Needed: a removable cover for the hand hole in a robot's pedestal. Through the hole a technician reaches a plug and a driver board.

Taking the hole's centre as datum:

- The hole is 86 wide and 200 high, with R20 corners.
- It sits in the middle of one face of a 120 mm square steel tube, whose face is flat over 108 mm.
- The tube has two M4 threads on the vertical centre line, 112 above and 112 below the centre, through a 5 mm wall.
- The cover carries no load, but a knee or a tank may knock it.
- Splashes of water and syrup run down the pedestal; they should not run in.
- It is seen only from the service aisle.
- 100 a year.

A flat plate does this job. I laser cut it from 2 mm DC01 and powder coat it like the pedestal.

The width follows from the tube: 106 mm laps the hole by 10 mm on each side and still lies on the 108 mm flat. The height is 244 mm, set by the screws, with 10 mm from each hole's centre to the edge. Corners are R10 so that they don't catch a sleeve.

The two holes are 4.5 mm for the M4 screws. There is no gasket. The laps should turn running drops aside, which a splash test must show.

The model, in FreeCAD:

```python
"""Pedestal cover."""

import FreeCAD as App
import Part
from FreeCAD import Vector

SKIN = 2
PASS = {2.5: 2.9, 3: 3.4, 4: 4.5, 5: 5.5, 6: 6.6, 8: 9}
HAND_HOLE = (86, 200)
HAND_HOLE_SCREWS = 224

w = HAND_HOLE[0] + 20
h = HAND_HOLE_SCREWS + 20
r = 10
t = SKIN
holes = [Vector(0, y, 0) for y in (HAND_HOLE_SCREWS / 2, -HAND_HOLE_SCREWS / 2)]

part = Part.makeBox(w, h, t, Vector(-w / 2, -h / 2, 0))
corners = [e for e in part.Edges if e.BoundBox.ZLength > t / 2]
part = part.makeFillet(r, corners)
for spot in holes:
    part = part.cut(Part.makeCylinder(PASS[4] / 2, t, spot))

result = part
Part.show(result)
```
